A two-part clamp holds a drone's motor pod on its arm. Where the halves meet, a 1 mm slit runs along each side of a wiring room and would let in spray. Design the strip that shuts it; two per pod, 36,000 a year.

Datum: the rotor's axis, with x outward along the arm and y sideways.
- The arm tube, 22.5 mm in radius, ends at x = -10. A rib 3 mm wide grips it at x = -16.
- Beyond the rib, the side lands lie between y = 23.5 and 25.5.
- The end wall runs from x = 49 to 51.6. A lamp in a bore of 17.1 mm radius fills its middle.
- The strip may reach inward to y = 22.5 and outward to y = 26.
- The nearest clamp screws are at x = -30, so the far end of the clamp mustn't be forced open.
- Rain, washing, crop chemicals.

The lands are only 2 mm wide and turn a corner, and the screws are all at one end. A firm rubber strip would prise the clamp apart at the lamp. Soft closed-cell foam seals with little force and soaks up no water.

The strip is 1.5 mm thick, so the 1 mm slit squeezes it by a third. It starts at x = -18, on the rib and against the tube's side, runs along the land, and turns in across the end wall to y = 17.1, where it meets the lamp. That closes the path from tube to lamp in one piece, with no joint at the corner. It is 3.2 mm wide, which covers the land and leaves something to handle.

A steel rule cuts it from plain sheet, and contact glue holds it to the upper half while the clamp is closed. The outline is flat, so the same strip turned over serves the other side.

The model, in CadQuery:

```python
"""Slit seal."""

import cadquery as cq

SLIT_SEAL, SLIT_SEAL_T = [(-18, 22.5), (48.3, 22.5), (48.3, 17.1), (51.5, 17.1), (51.5, 25.7), (-18, 25.7)], 1.5  # shuts the clamp's slit beside the wiring room

seal = (
    cq.Workplane("XY")
    .polyline(SLIT_SEAL)
    .close()
    .extrude(SLIT_SEAL_T)  # squeezed by a third
    .edges("|Z")
    .edges(cq.selectors.NearestToPointSelector((48.3, 22.5, SLIT_SEAL_T / 2)))
    .fillet(2)
    .edges("|Z")
    .edges(cq.selectors.NearestToPointSelector((51.5, 25.7, SLIT_SEAL_T / 2)))
    .fillet(5)
)

result = seal
```
